A robotic hand needs a mount on its arm's 40 mm tool flange, which has a 20 mm recess 4 mm deep and, on 31.5 mm, M5 threads at 27°, 117°, 207° and 297° and a 5 mm dowel at 162°, counted anticlockwise from the thumb's side, as seen from the fingers. The hand ends in an air block with a round foot, 70 mm across and 7 high, with a 4 mm dowel hole 19 mm out at 90° and M3 threads in its side at 0°, 90° and 180°, 3.5 mm up; at 270° its 4 mm air tubes leave over a width of 42 mm, the lowest 3 mm above the foot's underside, and a 3 mm steel hose rest lies under the mount, with M3 threads 31 mm out and 4 mm either side. A knitted cuff of 78 mm bore stretches over it, the flange turns with 4 N m at peak, the hand is wiped wet, and we make 100 a year.

A shallow cup does the job: the floor bolts to the flange, and the rim centres and holds the air block. I turn it from 6061.

The floor is 4 mm thick. The block stands flat on it, so all its screws are countersunk and lie just under the surface. A 3 mm spigot enters the flange's 4 mm recess, and the 5 mm dowel fixes the angle. At 4 N m it takes at most 4 / 0.01575 = 254 N.

The rim is 79.6 mm across outside, so the 78 mm cuff grips it, and its turned edges are chamfered for the cloth. Three sunk M3 screws go through it into the block's foot, flush under the cuff.

On the tubes' side the rim is milled away over 44 mm, down to the floor, since the two lowest rows would otherwise run into it. Left sharp, the edges of this gap, the two outer upright ones at 56°, would chafe the stretched cuff, so those that it meets have a 0.5 mm chamfer too: along the floor, up both sides and across the rim's cut ends. The hose rest is screwed on from above, outside the 40 mm flange.

The part in FreeCAD (millimetres):

```python
"""Hand adapter. z = 0 is the flange's face, z runs to the fingers and x to the thumb's side; the air block's foot stands at z = 4."""

import math
import FreeCAD as App
import Part
from FreeCAD import Vector

LEAD = -0.5
PLAY = 0.03
CLEAR = {2: 2.4, 2.5: 2.9, 3: 3.4, 4: 4.5, 5: 5.5, 6: 6.6, 10: 11, 12: 13.5}
SUNK_HEAD = {3: 6.92, 5: 11.4}
TOOL_PCD = 31.5
TOOL_PILOT = 20
ADAPTER_R, ADAPTER_FLOOR, ADAPTER_TOP, ADAPTER_SCREW_Z, ADAPTER_SCREWS = 39.8, 4, 12, 7.5, (0, 90, 180)
MANIFOLD_R = 35
HAND_KEY = (0, 19)
SLEEVE_NOTCH = 44
REST_SCREW = 31
HAND_CLOCK = 72  # the hand is turned so far on the flange, which then winds the air tubes as far one way as the other, and they can be short


def polar(r, angle):
    return r * math.cos(math.radians(angle)), r * math.sin(math.radians(angle))


def circle_of(pcd, count, start=0):
    return [polar(pcd / 2, start + 360 * k / count) for k in range(count)]


def both_sides(*spots):
    return [(side * x, y) for x, y in spots for side in (1, -1)]


def figure(points):
    return Part.Face(Part.makePolygon(points + points[:1]))


def turned(profile):
    """Revolves corners (radius, z) about the z axis."""
    face = figure([Vector(r, 0, z) for r, z in profile])
    return face.revolve(Vector(0, 0, 0), Vector(0, 0, 1), 360)


def drill(shape, spots, out, d, depth, sink=0):
    """Drilled, reamed and countersunk holes; out points away from the material."""
    for spot in spots:
        if sink:
            height = sink / 2 + 0.3
            shape = shape.cut(Part.makeCone(0, height, height, spot - out * (sink / 2), out))
        shape = shape.cut(Part.makeCylinder(d / 2, depth, spot - out * depth, out))
    return shape


PILOT_R = TOOL_PILOT / 2 - PLAY
ADAPTER_PROFILE = [(6, -3), (PILOT_R + LEAD, -3), (PILOT_R, -3 - LEAD), (PILOT_R, 0),
                   (ADAPTER_R + LEAD, 0), (ADAPTER_R, -LEAD),
                   (ADAPTER_R, ADAPTER_TOP + LEAD), (ADAPTER_R + LEAD, ADAPTER_TOP),  # the cuff is stretched over the rim
                   (MANIFOLD_R - LEAD, ADAPTER_TOP), (MANIFOLD_R, ADAPTER_TOP + LEAD),
                   (MANIFOLD_R, ADAPTER_FLOOR), (6, ADAPTER_FLOOR)]
REST_SCREWS = both_sides((4, -REST_SCREW))
ADAPTER_BOLTS = circle_of(TOOL_PCD, 4, 45 + HAND_CLOCK)
ADAPTER_DOWEL = [polar(TOOL_PCD / 2, 90 + HAND_CLOCK)]
ADAPTER_HOLES = [(ADAPTER_BOLTS, CLEAR[5], SUNK_HEAD[5]), (ADAPTER_DOWEL, 5.05, 0),
                 ([HAND_KEY], 4, 0), (REST_SCREWS, CLEAR[3], SUNK_HEAD[3])]


def tube_gap():
    """What is milled out of the rim for the air tubes, with a chamfer on each edge that the cuff meets."""
    half, edge_r, foot = SLEEVE_NOTCH / 2, ADAPTER_R + LEAD, SLEEVE_NOTCH / 2 - ADAPTER_TOP - LEAD
    sharp = math.acos(half / ADAPTER_R)  # the angle of the outer upright edges; the chamfer takes 0.5 off both their faces
    y, (dx, dy) = -ADAPTER_R * math.sin(sharp) - LEAD, polar(10, -math.degrees(sharp) / 2)
    from_above = [(half, 0), (half, y), (half + dx, y + dy), (half + dx, -2 * ADAPTER_R)]
    from_front = [(foot, 0), (foot + 2 * ADAPTER_TOP, 2 * ADAPTER_TOP)]  # widens at 45° over the rim's cut ends
    from_above += [(-u, v) for u, v in reversed(from_above)]
    from_front += [(-u, v) for u, v in reversed(from_front)]
    gap = figure([Vector(u, v, 0) for u, v in from_above]).extrude(Vector(0, 0, 2 * ADAPTER_TOP))
    gap = gap.fuse(figure([Vector(u, 0, v) for u, v in from_front]).extrude(Vector(0, -2 * ADAPTER_R, 0)))
    return gap.common(turned([(0, ADAPTER_FLOOR), (edge_r, ADAPTER_FLOOR), (edge_r + 2, ADAPTER_FLOOR - 2),
                              (edge_r + 2, ADAPTER_TOP + 1), (0, ADAPTER_TOP + 1)]))  # slopes at the floor's edge


part = turned(ADAPTER_PROFILE)
part = part.cut(tube_gap())
for spots, d, sink in ADAPTER_HOLES:
    part = drill(part, [Vector(x, y, ADAPTER_FLOOR) for x, y in spots], Vector(0, 0, 1), d, ADAPTER_FLOOR, sink)
for angle in ADAPTER_SCREWS:
    spot = Vector(*polar(ADAPTER_R - 0.2, angle), ADAPTER_SCREW_Z)
    part = drill(part, [spot], Vector(*polar(1, angle), 0), CLEAR[3], 5, SUNK_HEAD[3])

result = part.removeSplitter()
Part.show(result)
```
